A line worker bolts a fuse cutout to a steel strap on a pole. Design the arm between the strap and the cutout's porcelain post. Positions are from the post's axis at the grip's mid-height, square to the post.

- Strap: level, up to 8 mm thick, with a hole for an M12 bolt. The post must lean 20°, top outward.
- Post: a steel shell is welded to the arm's front end. It is 32 mm high, with an outside radius of 35.25 mm.
- Band round the post, 32 mm high: its tail lies against the arm's right side, 18 mm from the middle, and ends 70.5 mm behind, with an M8 bolt 59.5 mm behind and 5 mm below.
- Room: sheds 96 mm across leave 33 mm above and below mid-height.
- Loads, parallel to the post: 300 N down, 239 mm in front, from the hook stick; 2 kN up, 185 mm in front, for some milliseconds when the fuse clears a large fault.
- Outdoors for decades. Make 20,000 a year.

The strap is level and the post leans, so the front ends of the cheeks are cut 20° off square to the web. The arm is a channel 36 mm wide, stamped and bent from 3 mm S355 and galvanised after welding. The web is uppermost: the strap lies flat on it, and no water collects. Beside the web, the band's tail stands up to 7 mm above it, so a strap wider than 36 mm lies flat only if its front end is within 14 mm of the bolt's axis.

The 14 mm hole for the M12 bolt is 84.5 mm behind the axis, 36 mm clear of the sheds, so a spanner reaches the nut. The web's inside flat is 24 mm wide and takes the bolt's head, 21 mm over corners.

The cheeks meet the shell over 30 mm for a long weld and taper to 16 mm at the back. The right one has a 9 mm hole for the band.

At the bolt hole the hook stick gives 300 N x 324 mm = 97 N m, and 97 N m / 0.60 cm³ is about 160 MPa. The recoil, if steady, would give about 900 MPa, well past yield. It lasts only milliseconds, so the breaking test must show whether the arm sets.

CAD program (build123d, mm):

```python
"""Mounting arm, drawn upside down: the web's outer face is on z = 0 and the cheeks stand up from it.

The origin is 31.9 mm behind the post's axis and 23 mm above the grip's mid-height.
+Y runs forward along the web, and +X is to the right, seen from the front.
"""

from math import cos, radians, sin, sqrt
from build123d import *

SIDE = Plane((0, 0, 0), x_dir=(0, -1, 0), z_dir=(-1, 0, 0))


def polar(r, angle, centre=(0, 0)):
    return centre[0] + r * cos(radians(angle)), centre[1] + r * sin(radians(angle))


def at(u, z, x=0):
    return Pos(x, -u, z)


CLEAR = {5: 5.5, 8: 9, 12: 14}
POST_Z, POST_L, CORE_D = 38, 394, 66.5
BAND_Z = POST_Z + POST_L / 2
BAND_H = 32
SHEET_T = 2
TAIL_TURN = 20
TAIL_FLAT = 22
TAIL_LOW = 5
ARM_W, ARM_T, ARM_L, ARM_TILT, ARM_WEB, ARM_HOLE, ARM_Z = 36, 3, 75, 20, 10, 56, 258  # web uppermost in use; ARM_Z is the origin's height, on the same scale as BAND_Z
BAND_R = (CORE_D + SHEET_T) / 2
EAR_R = 1.5 * SHEET_T
TAIL_COS, TAIL_SIN = polar(1, TAIL_TURN)
TAIL_RUN = ((BAND_R + EAR_R) * TAIL_COS - EAR_R - (ARM_W + SHEET_T) / 2) / TAIL_SIN
TAIL_BOLT = Pos(ARM_W / 2 + SHEET_T, (BAND_R + EAR_R) * TAIL_SIN + TAIL_RUN * TAIL_COS + TAIL_FLAT / 2, -TAIL_LOW) * Rot(0, 90, 0)
ARM = Pos(0, sqrt((CORE_D / 2 + SHEET_T) ** 2 - (ARM_W / 2 - ARM_T) ** 2), ARM_Z) * Rot(180 - ARM_TILT, 0, 0)
ARM_EYE = ARM.inverse() * Pos(0, 0, BAND_Z) * TAIL_BOLT
ARM_TOP, ARM_FOOT = (polar(ARM_Z - BAND_Z - end * (BAND_H / 2 - 1), 90 - ARM_TILT) for end in (1, -1))  # the edge that is welded to the shell
ARM_CHEEK = [(ARM_WEB, 6), (ARM_WEB, ARM_TOP[1]), ARM_TOP, ARM_FOOT, (ARM_L, 16, 3), (ARM_L, 6)]


def outline(corners):
    """A face through corners (x, y) or (x, y, radius)."""
    with BuildSketch() as face:
        Polygon(*[c[:2] for c in corners], align=None)
        for x, y, *r in corners:
            if r:
                fillet(face.vertices().sort_by_distance((x, y))[0], r[0])
    return face.sketch


def section(start, heading, t, run):
    """The side section of a bent strip."""
    with BuildSketch() as face:
        with BuildLine():
            ends = []
            for side in (t / 2, -t / 2):
                here, way = polar(side, heading + 90, start), heading
                ends.append(here)
                for step in run:
                    if isinstance(step, tuple):
                        turn, hand = step[0], 1 if step[0] > 0 else -1
                        r = step[1] + t / 2 - hand * side
                        centre = polar(r, way + 90 * hand, here)
                        middle, to = (polar(r, way - 90 * hand + part * turn, centre) for part in (0.5, 1))
                        ThreePointArc(here, middle, to)
                        here, way = to, way + turn
                    elif step:
                        Line(here, here := polar(step, way, here))
                ends.append(here)
            Line(ends[0], ends[2])
            Line(ends[1], ends[3])
        make_face()
    return face.sketch


def channel(width, t, web, cheek):
    """A web on z = 0 with two cheeks bent up at a radius of one thickness."""
    with BuildPart() as part:
        with BuildSketch(Plane.XZ.offset(web[0])):
            add(section((t / 2 - width / 2, 2 * t), -90, t, [0, (90, t), width - 4 * t, (90, t), 0]))
        extrude(amount=web[1] - web[0], dir=(0, -1, 0))
        with BuildSketch(SIDE.offset(width / 2 - t / 2), SIDE.offset(t / 2 - width / 2)):
            add(outline(cheek))
        extrude(amount=t / 2, both=True)
    return part.part


with BuildPart() as part:
    add(channel(ARM_W, ARM_T, (ARM_WEB, ARM_L), ARM_CHEEK))
    with Locations(at(ARM_HOLE, 0)):
        Hole(CLEAR[12] / 2)  # for the M12 bolt to the pole's strap, which lies on the web's outer face
    with Locations(ARM_EYE):
        Hole(CLEAR[8] / 2, ARM_W / 2)

result = part.part
```
